Forty times a year we need a fingertip piece for the ring finger of a hand exoskeleton, on which the cords that bend and straighten the finger both end. Its datum is the finger's end joint, X toward the tip and Z toward the nail. The fingertip is 7.8 mm in radius and ends at X 21.7. The joint is a 4.5 mm steel pin along Y with a 6 mm head on the finger's side; the link that carries it has its inner face at Y 11.25, and the joint must stop after 65 degrees of bending. From 4.15 mm behind the pin's axis, a pad 5.6 mm high, level with the pin, reaches in from the link to the finger. The closing cord, 0.6 mm wire, comes in along one side, crosses under the fingertip and returns along the other, 61 degrees either side of the palm line; its two strands together pull up to 32 N. A 0.4 mm opening cord arrives over the back at Z 8.9 and is knotted here. An elastic tape, 4 mm wide and 1 mm thick, buttons on at X 11, Z 10.

Because the closing cord loops round the fingertip, it needs no knot or clamp here, only something to pull against. I make the piece a thimble with a 1.3 mm wall, and raise a pad 0.7 mm high under the fingertip for the loop to lie round. Guides with 1.2 mm bores lead the two strands in.

The opening cord runs through a 1 mm bore in the crown. In front of it a 1.6 mm recess takes the knot. Ahead of that the thimble is cut away at the nail, so the fingertip can be seen.

On the little-finger side a 2.7 mm lug carries the pin, with 0.25 mm of gap to the link. The pin's head is sunk, so it doesn't touch the finger, and a shoulder on the lug meets the link's pad at 65 degrees. Flush with the lug's inner face at Y 8.3, this shoulder would stand in the closing cord's way: the strand behind the guide reaches out to Y 8.5, and would rub on its edge. So below Z -3.9, and from the guide's mouth at X 5 backward, I cut the shoulder's inner face back to Y 9.4, which also clears the mouth's rounding, out to Y 9.3; that leaves it 1.6 mm thick.

Tough resin, printed nose up, makes the fine bores and the wearer's own size without tooling.

CAD program (CadQuery, mm):

```python
"""Ring cap."""

import math
import cadquery as cq

LENGTH = 23
RADII = (8.6, 7.8)  # at the middle and end joints
GUIDE = 61
FIST = 65  # bent stop of the end joint, in degrees from straight
WALL = 1.3
SHIELD_T = 0.7
CORD_BORE = 1.2
BED_RISE, CROWN_W = 2.2, 5.6  # the shells swell smoothly to the band's flat bed
OPENING_BORE = 1
CORD_RISE = 1.1
HOOD = 4  # the middle shell reaches past the end joint, and keeps cord and band off the bent finger
LUG_T = 2.7
LUG_R = 3.9
PIN_D = 4.5
PIN_HEAD_D = 6
PIN_HEAD_T = 0.5
LINK_SEAT = 2.8  # half the height of the pad that joins the side link to its clip
CORD_ROOM = 1.1  # behind the cord guide, the fist stop's shoulder stands so far back from the lug's inner face
BAND_T = 1
BAND_END = 3
BAND_STUD_D = 1.6
CAP_STUD_X = 11
STUD_HEAD_T = 0.8


def polar(r, angle):
    return (r * math.cos(math.radians(angle)), r * math.sin(math.radians(angle)))


def thimble(r, end):
    """A round-ended cylinder on X."""
    return (
        cq.Workplane("XY")
        .lineTo(0, r)
        .lineTo(end - r, r)
        .tangentArcPoint((end, 0), relative=False)
        .close()
        .revolve(360, (0, 0, 0), (1, 0, 0))
    )


def cord_way(d, at, length, bells):
    """A bore for a cord, along X, with its mouths rounded."""
    r, start, end = d / 2, -0.1, length + 0.1
    b0, b1 = bells
    k = 1 - math.sqrt(0.5)
    section = (
        cq.Workplane("XY")
        .moveTo(start, 0)
        .lineTo(start, r + b0)
        .threePointArc((start + k * b0, r + k * b0), (start + b0, r))
        .lineTo(end - b1, r)
    )
    if b1:
        section = section.threePointArc((end - k * b1, r + k * b1), (end, r + b1))
    return section.lineTo(end, 0).close().revolve(360, (0, 0, 0), (1, 0, 0)).translate(at)


# A thimble, open at the nail. The closing cord loops across its pad; the opening cord is knotted in front of its crown.
l3, r2 = LENGTH, RADII[1]
y = RADII[0] - 0.3 + LUG_T  # the outer face of the lugs that the side link is pinned to
bed = r2 + BED_RISE  # height of the band's bed
crown_end = CAP_STUD_X + BAND_END
rear, x = 5, 9  # start and end of the cord guides
cord_y, cord_z = polar(r2 + WALL + 0.3, GUIDE - 90)

# Round, with two tangents up to the band's bed
outer = r2 + WALL - 0.3
corner = CROWN_W / 2
ty, tz = polar(outer, math.degrees(math.atan2(bed, corner) - math.acos(outer / math.hypot(corner, bed))))
crown = (
    cq.Workplane("YZ", origin=(HOOD, 0, 0))
    .moveTo(ty, tz)
    .lineTo(corner, bed)
    .lineTo(-corner, bed)
    .lineTo(-ty, tz)
    .threePointArc((0, -outer), (ty, tz))
    .close()
    .extrude(crown_end - HOOD)
    .edges("|X").edges(">Z")
    .fillet(2)
)

# the raised pad that the cord's loop lies round
shield = (
    cq.Workplane("YZ", origin=(6.5, 0, 0))
    .circle(r2 + WALL + SHIELD_T)
    .circle(r2 + WALL / 2)
    .extrude(l3 - 6.5)
    .intersect(
        cq.Workplane("XY", origin=(x - 0.6, 0, -15))
        .ellipse(4.2, cord_y - 0.9)
        .extrude(15)
    )
)

side_view = (
    cq.Workplane("XZ", origin=(0, 15, 0))
    .polyline([
        (HOOD, 15), (HOOD, 5), (4.6, 4), (4.6, -3), (6.5, -8), (6.5, -15), (l3 + 1, -15),
        (l3 + 1, 0.2), (l3 - 7.5, 2.2), (l3 - 3.5, r2 + 1), (l3 - 3.5, 15),
    ])
    .close()
    .extrude(30)
    .edges(cq.selectors.NearestToPointSelector((l3 - 7.5, 0, 2.2)))
    .fillet(1)
)

part = thimble(r2 + WALL, l3).union(crown).intersect(side_view)

cord_top = r2 + CORD_RISE
part = part.cut(cord_way(OPENING_BORE, (HOOD, 0, cord_top), crown_end - HOOD, (0.4, 0)))
knot = cq.Vector(crown_end, 0, cord_top)
knot_run = cq.Vector(l3, 0, bed) - knot
part = part.cut(  # room for the knot
    cq.Workplane(obj=cq.Solid.makeCylinder((OPENING_BORE + 0.6) / 2, knot_run.Length, knot, knot_run))
)

lug = (
    cq.Workplane("XZ", origin=(0, y, 0))
    .center((10 - LUG_R) / 2, 0)
    .slot2D(10 + LUG_R, 2 * LUG_R)
    .extrude(LUG_T)
)

# A shoulder on the lug, behind the side link, which the link's pad meets in the fist
tip_x, tip_z = polar(8.8, FIST - 154)
fist_stop = (
    cq.Workplane("XZ", origin=(0, y, 0))
    .polyline([
        (0, -LINK_SEAT),
        (-LUG_R - 1.3, -LINK_SEAT),
        (-LUG_R - 1.3, -LINK_SEAT - 1.5),
        (-tip_x, tip_z),
    ])
    .close()
    .extrude(LUG_T)
    .edges(cq.selectors.NearestToPointSelector((-LUG_R - 1.3, y - LUG_T / 2, -LINK_SEAT - 1.5)))
    .fillet(3)
    .rotate((0, 0, 0), (0, -1, 0), FIST)
)
part = part.union(lug).union(fist_stop)

# the closing cord's way past the shoulder
part = part.cut(
    cq.Workplane("XZ", origin=(0, y - LUG_T, 0))
    .moveTo(0.2, -9)
    .rect(rear - 0.2, 9 - LUG_R, centered=False)
    .extrude(-CORD_ROOM)
)

part = part.union(shield)
for side in (-1, 1):
    guide = cq.Workplane("YZ", origin=(rear, 0, 0)).center(side * cord_y, cord_z).circle(1.7).extrude(x - rear)
    part = part.union(guide).cut(cord_way(CORD_BORE, (rear, side * cord_y, cord_z), x - rear, (0.5, 0.5)))

part = part.cut(thimble(r2, l3 - WALL))

# A button for the band
r, head, neck = BAND_STUD_D / 2, (BAND_STUD_D + 1) / 2, BAND_T + 0.1
stud = (
    cq.Workplane("XZ", origin=(CAP_STUD_X, 0, bed))
    .polyline([
        (0, -0.3), (r, -0.3), (r, neck), (head, neck), (head, neck + 0.3),
        (r, neck + STUD_HEAD_T), (0, neck + STUD_HEAD_T),
    ])
    .close()
    .revolve(360, (0, 0, 0), (0, 1, 0))
)
part = part.union(stud)

# pin seat
part = part.cut(cq.Workplane("XZ").circle((PIN_D + 0.2) / 2).extrude(-(y + 1)))
part = part.cut(cq.Workplane("XZ").circle((PIN_HEAD_D + 0.3) / 2).extrude(-(y - LUG_T + PIN_HEAD_T + 0.1)))

result = part
```
